- Returns a toothed belt at the far end of a linear axis. The teeth face inward.
- Belt: GT profile, 5 mm pitch, 25 wide; its two runs lie 31.8 apart at the cords.
- Pull on the pulley 1,000 N; 750 rpm, both ways.
- Turns on a fixed 10 mm shaft with four sealed bearings, 10 x 22 x 6, C3 clearance.
- Two flange rings keep the belt on: 36 outside, 25.3 bore, 1.2 thick.
- Walls of the block stand 18 either side of the pulley's middle.
- Yearly need: 600.

Runs 31.8 apart mean 20 teeth: 20 × 5 / π. Toothed 6061 bar with that section is sawn to length and bored true to its teeth, so no teeth are cut here. Anodising hardens them against wear.

Each end has a seat 13 deep for two bearings, 1 mm apart so that they do not preload each other. If all four share evenly, each carries 250 N. The outer rings turn under load and would creep in a loose bore, so the seats are an interference fit, 21.98 nominal; C3 clearance allows for the squeeze. About 2.4 mm of wall remains under the tooth grooves. A shoulder of 19.5 bore stops the inner bearings.

The teeth are 27 long for the 25 belt. Beyond them a 25 mm collar centres each flange, and its rim is spread outward by 0.6 to hold the ring. The whole is 30.6 long and clears each wall by 2.7.

The model, in FreeCAD:

```python
"""Idler pulley."""

import FreeCAD as App
import Part
from FreeCAD import Vector
import math

PITCH, CORD, TOOTH, CROWN, FLANK, OFFSET, TIP = 5, 0.57, 1.93, 1.44, 2.54, 1.03, 0.5  # 5GT
DRIVE_TEETH = 20
GROOVE_PLAY, BAR_FACING = 0.05, 2  # all round the belt's tooth; faced off each end of the toothed bar
B6900 = (10, 22, 6, 13.8)
PULLEY_W = 27
THIN_FLANGE_T = 1.2
STAKE_H = 0.6
STAKE_OVER = 0.6
IDLER_COLLAR_D = 25
IDLER_SHOULDER_D = 19.5
IDLER_HALF = PULLEY_W / 2 + THIN_FLANGE_T + STAKE_H
MOUTH = 0.3


def turned(profile):
    """Revolves a profile of (diameter, z) corners about Z."""
    points = [Vector(d / 2, 0, z) for d, z in profile]
    face = Part.Face(Part.makePolygon(points + points[:1]))
    return face.revolve(Vector(0, 0, 0), Vector(0, 0, 1), 360)


def pitch_radius(teeth):
    return teeth * PITCH / (2 * math.pi)


def rim_d(teeth):
    return round(2 * (pitch_radius(teeth) - CORD), 2)


def groove_outline(rim):
    """The GT groove on +X as five arcs, tip, flank, crown, flank and tip, each by three points."""
    slope = math.acos(OFFSET / (FLANK - CROWN))
    radius = FLANK + GROOVE_PLAY
    centre = Vector(rim - (TOOTH - CROWN - (FLANK - CROWN) * math.sin(slope)), OFFSET, 0)

    # The rounded tip touches the rim from inside and the flank from outside
    reach, dist = rim - TIP, centre.Length
    angle = math.atan2(centre.y, centre.x) - math.acos(
        (dist ** 2 + reach ** 2 - (radius + TIP) ** 2) / (2 * dist * reach))
    out = Vector(math.cos(angle), math.sin(angle), 0)
    tip_centre = out * reach
    start = math.atan2(centre.x - tip_centre.x, centre.y - tip_centre.y)

    flank = [centre - Vector(math.sin(a), math.cos(a), 0) * radius
             for a in (start, (start + slope) / 2, slope)]
    towards = Vector(math.sin(start), math.cos(start), 0)
    middle = (out + towards).normalize()
    tip = [out * rim, tip_centre + middle * TIP, flank[0]]

    other_flank = [Vector(p.x, -p.y, 0) for p in reversed(flank)]
    other_tip = [Vector(p.x, -p.y, 0) for p in reversed(tip)]
    crown = [flank[-1], Vector(rim - TOOTH - GROOVE_PLAY, 0, 0), other_flank[0]]
    return [tip, flank, crown, other_flank, other_tip]


def pulley_section(teeth):
    """Toothed bar with GT grooves and rounded tips; a tooth stands on +X."""
    rim, half = rim_d(teeth) / 2, 180 / teeth
    z = Vector(0, 0, 1)
    arcs = groove_outline(rim)
    land = [arcs[-1][-1],
            App.Rotation(z, half).multVec(Vector(rim, 0, 0)),
            App.Rotation(z, 2 * half).multVec(arcs[0][0])]
    edges = []
    for i in range(teeth):
        turn = App.Rotation(z, (2 * i + 1) * half)
        for arc in [*arcs, land]:
            edges.append(Part.Arc(*[turn.multVec(p) for p in arc]).toShape())
    return Part.Face(Part.Wire(edges))


def bar_ends(profile):
    return min(z for _, z in profile) - BAR_FACING, max(z for _, z in profile) + BAR_FACING


def turned_from_bar(teeth, profile):
    """A length of toothed bar, turned to a profile. The teeth stay where the profile runs at the pitch diameter."""
    z0, z1 = bar_ends(profile)
    bar = pulley_section(teeth).translated(Vector(0, 0, z0)).extrude(Vector(0, 0, z1 - z0))
    return bar.common(turned(profile))


DRIVE_PITCH_D = 2 * pitch_radius(DRIVE_TEETH)


def staked_rim(collar, inside, z, staked, way=1):
    """The rim that holds a flange, from the collar to its inside: spread over the flange, or standing up as turned, with the same volume."""
    wide = collar + 2 * STAKE_OVER
    if staked:
        return [(collar, z), (wide, z), (wide, z + way * STAKE_H), (inside, z + way * STAKE_H)]
    height = STAKE_H * (wide ** 2 - inside ** 2) / (collar ** 2 - inside ** 2)
    return [(collar, z + way * height), (inside, z + way * height)]


IDLER_FIT = -0.02
IDLER_BORE = B6900[1] + IDLER_FIT
IDLER_BEARING_GAP = 1  # keeps the two from preloading each other
IDLER_BEARINGS_AT = [IDLER_HALF - B6900[2], IDLER_HALF - 2 * B6900[2] - IDLER_BEARING_GAP]


def idler_profile(staked=True):
    half, seat = PULLEY_W / 2, IDLER_BEARINGS_AT[-1]
    end = [(DRIVE_PITCH_D, half), (IDLER_COLLAR_D, half), *staked_rim(IDLER_COLLAR_D, B6900[1] + 2 * MOUTH, half + THIN_FLANGE_T, staked),
           (B6900[1] + 2 * MOUTH, half + THIN_FLANGE_T), (IDLER_BORE, half + THIN_FLANGE_T - MOUTH), (IDLER_BORE, seat), (IDLER_SHOULDER_D, seat)]
    return [*end, *[(d, -z) for d, z in reversed(end)]]


staked = True

result = turned_from_bar(DRIVE_TEETH, idler_profile(staked))
Part.show(result)
```
